In a rover's dock this part turns with a funnel below it and links it to a brake, whose 18-tooth pinion, module 1.25 and 20 degrees, stands 105 mm off the axis and holds up to 200 N m at this part; an angle sensor has the same pinion opposite. From the funnel's top face as zero, the funnel has a 54.95 mm spigot 2 mm high, and a bearing begins at 14 mm, its inner ring of 55 mm bore turning along and its fixed outer ring reaching 120 mm across; eight M5 screws on a 65 mm circle run through everything. A fixed 12 mm post reaches down to 0.5 mm at 72 mm radius, in mid-swing 7.5 degrees clockwise of a screw seen from above, and must end the swing at 25 degrees each way, and a 32 mm rod passes the middle up to 4 degrees out of line. Two a year, in dust.

The centre distance sets the teeth: 2 x 105 / 1.25 - 18 = 150. At 200 N m the tooth force is 200 / 0.09375 = 2.1 kN. On a 12 mm face that makes about 310 MPa at the root, more than 6061-T6 yields at, so I use 7075-T6, hobbed and hard anodised against dust. Steel would hold too, at nearly three times the mass.

The disc is 12 mm thick. A 76 mm boss lifts the bearing 2 mm off it, so the fixed outer ring doesn't rub. A 54.95 mm spigot centres the inner ring, a 55 mm recess takes the funnel's spigot, and the 46 mm bore leaves the rod 7 mm all round.

The post runs in a curved slot 14 mm wide, whose ends stop it at 25 degrees. Seven 34 mm holes lighten the rest and leave 11 mm under the teeth.

The model, in FreeCAD:

```python
"""Yaw gear; the funnel's top face lies at z = 192."""

import FreeCAD as App
import Part
from FreeCAD import Vector
from math import acos, cos, degrees, pi, radians, sin, tan

YAW_LIMIT = 25
CLEAR = {3: 3.4, 4: 4.5, 5: 5.5, 6: 6.6, 8: 9}
PILOT_PLAY = 0.05
PILOT = 2  # length of a centring spigot
LEAD = 0.5  # lead-in chamfer
MODULE, PRESSURE_ANGLE, BACKLASH = 1.25, 20, 0.06
YAW_TEETH = 150
CROSS_BORE = 55
CROSS_IN = 65
CROSS_BOSS = 76
YAW_GEAR_Z = 192
YAW_GEAR_T = 12
YAW_RING_Z = 206
YAW_STOP_ANGLE = 60
STOP_R = 72
STOP_D = 12
STOP_SLOT = 14
UP = Vector(0, 0, 1)
DOWN = Vector(0, 0, -1)


def polar(r, angle, z=0):
    return Vector(r * cos(radians(angle)), r * sin(radians(angle)), z)


def ring(count, circle, z=0, start=0):
    return [polar(circle / 2, start + 360 * k / count, z) for k in range(count)]


def lift(places, h):
    return [p + Vector(0, 0, h) for p in places]


def arc(a, b, c):
    return Part.Arc(a, b, c).toShape()


def drill(part, places, d, depth):
    """Plain holes, from each place down."""
    return part.cut([Part.makeCylinder(d / 2, depth, p, DOWN) for p in places])


def bore(part, place, direction, d, depth, lead=LEAD):
    """A fitting bore or seat with a lead-in chamfer."""
    hole = Part.makeCylinder(d / 2, depth, place, direction)
    chamfer = Part.makeCone(d / 2 + lead, d / 2, lead, place, direction)
    return part.cut(hole).cut(chamfer)


def arc_slot(r, middle, swing, width, pin):
    """The slot in which a pin swings so far each way."""
    half = swing - degrees((width - pin) / 2 / r)
    start, end = middle - half, middle + half
    inner, outer = r - width / 2, r + width / 2
    edges = [
        arc(polar(outer, start), polar(outer, middle), polar(outer, end)),
        arc(polar(outer, end), polar(r, end) + polar(width / 2, end + 90), polar(inner, end)),
        arc(polar(inner, end), polar(inner, middle), polar(inner, start)),
        arc(polar(inner, start), polar(r, start) + polar(width / 2, start - 90), polar(outer, start)),
    ]
    return Part.Face(Part.Wire(edges))


def plate(face, t, z):
    return face.translated(Vector(0, 0, z)).extrude(Vector(0, 0, t))


def involute_teeth(count):
    """Spur gear outline with a tooth on +x."""
    pitch = MODULE * count / 2
    base, tip, root = pitch * cos(radians(PRESSURE_ANGLE)), pitch + MODULE, pitch - 1.25 * MODULE
    involute = lambda r: tan(acos(base / r)) - acos(base / r)
    half = lambda r: degrees((pi * MODULE / 2 - BACKLASH) / 2 / pitch + involute(pitch) - involute(max(r, base)))
    foot, step, edges = max(base, root), 360 / count, []
    for k in range(count):
        at = lambda r, side: polar(r, k * step + side * half(r))
        if foot > root:
            edges.append(Part.makeLine(at(root, -1), at(foot, -1)))
        edges.append(arc(at(foot, -1), at(pitch, -1), at(tip, -1)))
        edges.append(arc(at(tip, -1), polar(tip, k * step), at(tip, 1)))
        edges.append(arc(at(tip, 1), at(pitch, 1), at(foot, 1)))
        if foot > root:
            edges.append(Part.makeLine(at(foot, 1), at(root, 1)))
        edges.append(arc(at(root, 1), polar(root, (k + 0.5) * step), polar(root, (k + 1) * step - half(root))))
    return Part.Face(Part.Wire(edges))


INNER_RING_HOLES = ring(8, CROSS_IN, 0, 22.5)
YAW_SLOT = arc_slot(STOP_R, YAW_STOP_ANGLE, YAW_LIMIT, STOP_SLOT, STOP_D)

top, neck, spigot = YAW_GEAR_Z + YAW_GEAR_T, 46, CROSS_BORE - PILOT_PLAY
gear = plate(involute_teeth(YAW_TEETH), YAW_GEAR_T, YAW_GEAR_Z)
gear = gear.multiFuse([
    Part.makeCylinder(CROSS_BOSS / 2, YAW_RING_Z - top, Vector(0, 0, top)),
    Part.makeCylinder(spigot / 2, PILOT - LEAD, Vector(0, 0, YAW_RING_Z)),
    Part.makeCone(spigot / 2, spigot / 2 - LEAD, LEAD, Vector(0, 0, YAW_RING_Z + PILOT - LEAD)),
]).removeSplitter()
gear = bore(gear, Vector(0, 0, YAW_RING_Z + PILOT), DOWN, neck, 20)
gear = bore(gear, Vector(0, 0, YAW_GEAR_Z), UP, CROSS_BORE, PILOT + 0.5)
gear = drill(gear, lift(INNER_RING_HOLES, YAW_RING_Z), CLEAR[5], 20)
gear = gear.cut(plate(YAW_SLOT, YAW_GEAR_T, YAW_GEAR_Z))
gear = drill(gear, [polar(64, YAW_STOP_ANGLE + a, top) for a in range(60, 301, 40)], 34, YAW_GEAR_T)

result = gear
Part.show(result)
```
